Two plain bearings guide each rotor shaft of a toy quadcopter, one pressed into each end of a plastic tube whose end faces are 15.3 mm apart and whose seats are 3.95 mm in diameter and at least 2.2 mm deep. The steel shaft is ground to 1.46 mm and turns at up to 5,700 rpm; the lower bearing sees about 1 N sideways, and a gear hub 3.8 mm across pushes up on its outer end with 0.56 N of thrust. Outside the tube there is a recess at least 5.4 mm wide at the top, and the gear hub below and the coupling above stand 16.5 mm apart, which must leave 0.2 mm of end play. With eight in every craft, the yearly need is 800,000, and a drop of oil at assembly is the only lubrication.

Sideways pressure is 1 / (1.5 x 2.5) = 0.27 MPa at a sliding speed of 0.44 m/s. Oiled brass handles that, and C360 turns quickly from bar.

The bore is 1.5 mm, which gives the shaft 0.04 mm of clearance. The body is 4 mm across and 2 mm long, a press fit of 0.05 mm in its seat, with a knurl to grip the plastic and a 0.3 mm chamfer to start it straight.

A flange 4.7 mm across and 0.5 mm thick fixes the depth and takes the thrust. The gear's hub bears on it with roughly 0.06 MPa, and the plastic tube is kept from rubbing. The same part serves at both ends, with its flange outward.

CAD program (CadQuery, mm):

```python
"""Bushing. The flange stands on z = 0. The body's knurl is drawn smooth, at its outside diameter."""

import cadquery as cq

BUSH_BORE, BUSH_D, BUSH_L, BUSH_FLANGE_D, BUSH_FLANGE, BUSH_CHAMFER = 1.5, 4, 2, 4.7, 0.5, 0.3

bushing = (
    cq.Workplane("XY")
    .circle(BUSH_D / 2)
    .extrude(BUSH_FLANGE + BUSH_L)
    .faces(">Z")
    .edges()
    .chamfer(BUSH_CHAMFER)
)
bushing = bushing.union(cq.Workplane("XY").circle(BUSH_FLANGE_D / 2).extrude(BUSH_FLANGE))
bushing = bushing.cut(cq.Workplane("XY").circle(BUSH_BORE / 2).extrude(BUSH_FLANGE + BUSH_L))

result = bushing
```
